The camera of a pipe crawler plugs into its carrier by its tail. This part closes the camera's barrel and forms that plug. 150 a year; 1 bar of gas or water; sewage.

From the carrier's seat:

- Forward: a barrel tube of 43 mm bore ends at 1.5 mm, with M2 screws above and below at 5.5 mm. Chassis arms end at 12 mm, with M2.5 threads 16.2 mm to each side, 2 mm above the axis.
- Backward, the socket: 27.2 mm bore to 7.8 mm, narrowing to 26 mm by 8.8 mm, 14 mm deep in all.
- Three radial M5 lock screws at 5 mm depth; their tips reach an 11.5 mm radius.
- A 3 mm key pin, 13.5 mm to the crawler's left and 11 mm down, stands out 6.5 mm.
- Contact insert: 14 mm across, 7 mm long, with a 3 mm keying nose 6.3 mm off-centre, to the crawler's right; it mates at 14 mm. It is potted in epoxy, which holds it and seals the wire way.

Everything but the screw holes, the key hole and the insert's keyway is round, so this is a lathe part, in 316 stainless for sewage and for lock screws that bite.

The front is a plug 12 mm long, of which 10.5 mm sit in the barrel, with an O-ring in its rim, hollowed to 24 mm for the wires. Inside pressure of 1 bar pushes it out with 0.1 × π × 21.5² = 145 N, or 73 N on each of two M2.5 screws. Their holes would leak, so each has a small O-ring recess at the front.

The tail has a 27.1 mm pilot, then a groove 5.4 mm wide for the 5 mm lock screws, then a second O-ring near the tip. That ring passes the lock screws' holes while the bore is still wide, so their edges do not cut it, and is squeezed only in the last 26 mm part. The key hole takes the pin 2.5 mm before the 4 mm contacts meet.

The model, in CadQuery:

```python
"""End cap. z runs back along the camera's axis, with the carrier's seat at z = 152; y points down.

So UP (+z) is backward here, and FRONT (-y) is upward.
"""

from math import hypot
import cadquery as cq

SIDES = (1, -1)  # the crawler's left (+x) and right (-x)


def contour(*corners):
    """The (r, z) outline of a turned piece; a third number chamfers that corner."""
    points = []
    for k, (r, z, *edge) in enumerate(corners):
        for other in (corners[k - 1], corners[(k + 1) % len(corners)]) if edge else ():
            share = edge[0] / hypot(other[0] - r, other[1] - z)
            points.append((r + (other[0] - r) * share, z + (other[1] - z) * share))
        if not edge:
            points.append((r, z))
    return points


def groove(r, z, width, depth):
    """The corners of a groove in an outside diameter, from z upward."""
    return (r, z), (r - depth, z), (r - depth, z + width), (r, z + width)


PITCH = {1.6: 0.35, 2: 0.4, 2.5: 0.45, 3: 0.5, 4: 0.7, 5: 0.8, 6: 1}
CLEARANCE = {1.6: 1.8, 2: 2.4, 2.5: 2.9, 3: 3.4, 4: 4.5, 5: 5.5, 6: 6.6}
COUNTERBORE_D = 5.3
GLAND = {1: (1.3, 0.78), 1.2: (1.6, 0.9), 1.5: (2.1, 1.15)}  # O-ring cord: width and depth of its face groove
LEAD_IN = 0.4
INSERT_D = 14
INSERT_L = 7
WIRE_WAY = 11
INSERT_KEY, INSERT_KEY_D = (-6.3, 0), 3  # the nose that clocks an insert in its shell
SPIGOT_D, SPIGOT_L, LOCK_R, LOCK_DEPTH = 26, 14, 11.5, 5  # the camera's plug face
RELIEF_D = 27.2
CLOCK_PIN_OUT = 6.5
BARREL_D = 47
CAP_FRONT = 140
BARREL_END = 152
CAP_HOLES = [(s * 16.2, -2) for s in SIDES]
CLOCK_PIN = (13.5, 11)


def spigot(shoulder):
    """A camera plug from its shoulder: pilot, groove for the lock screws, O-ring groove, seat of the insert."""
    r, pilot, lock = SPIGOT_D / 2 - 0.03, RELIEF_D / 2 - 0.04, LOCK_DEPTH - 2.7
    corners = (
        (pilot, 0),
        (pilot, lock),
        *groove(r, lock, 5.4, r - LOCK_R)[1:],
        *groove(r, SPIGOT_L - 3, 1.3, 0.77),
        (r, SPIGOT_L - 0.2, 0.4),
        (INSERT_D / 2, SPIGOT_L - 0.2),
        (INSERT_D / 2, SPIGOT_L - INSERT_L),
        (WIRE_WAY / 2, SPIGOT_L - INSERT_L),
    )
    return [(radius, shoulder + z, *edge) for radius, z, *edge in corners]


END_CAP = contour(
    (12, CAP_FRONT, 0.5),
    (21.47, CAP_FRONT, 0.3),
    *groove(21.47, 141.5, 2, 1.17),
    (21.47, BARREL_END, 1.5),
    *spigot(BARREL_END),
    (WIRE_WAY / 2, 148),
    (12, 148),
)

cap = cq.Workplane("XZ").polyline(END_CAP).close().revolve(360, (0, 0), (0, 1))

# cap screws and the clocking hole with its lead-in, from the shoulder
shoulder = cq.Workplane("XY", origin=(0, 0, BARREL_END))
cap = (
    cap.copyWorkplane(shoulder)
    .pushPoints(CAP_HOLES)
    .cboreHole(CLEARANCE[2.5], COUNTERBORE_D, 2.7, BARREL_END - CAP_FRONT)
    .copyWorkplane(shoulder)
    .pushPoints([CLOCK_PIN])
    .cskHole(3.1, 3.1 + 2 * LEAD_IN, 90, CLOCK_PIN_OUT + 0.5)
)

# O-ring recesses around the cap screws, in the front face
cap = cap.cut(
    cq.Workplane("XY", origin=(0, 0, CAP_FRONT))
    .pushPoints(CAP_HOLES)
    .circle(5.3 / 2)
    .extrude(GLAND[1][1])
)

# insert keyway
cap = cap.cut(
    cq.Workplane("XY", origin=(0, 0, BARREL_END + SPIGOT_L - INSERT_L))
    .center(*INSERT_KEY)
    .circle(INSERT_KEY_D / 2)
    .extrude(INSERT_L)
)

# tube screws: blind threads, drilled two pitches deeper
for plane, way in (("XZ", -1), ("ZX", 1)):
    cap = (
        cap.copyWorkplane(cq.Workplane(plane, origin=(0, way * (BARREL_D - 0.1) / 2, 146.5)))
        .pushPoints([(0, 0)])
        .cboreHole(2 - PITCH[2], 2, 5.8, 5.8 + 2 * PITCH[2])
    )

result = cap
```
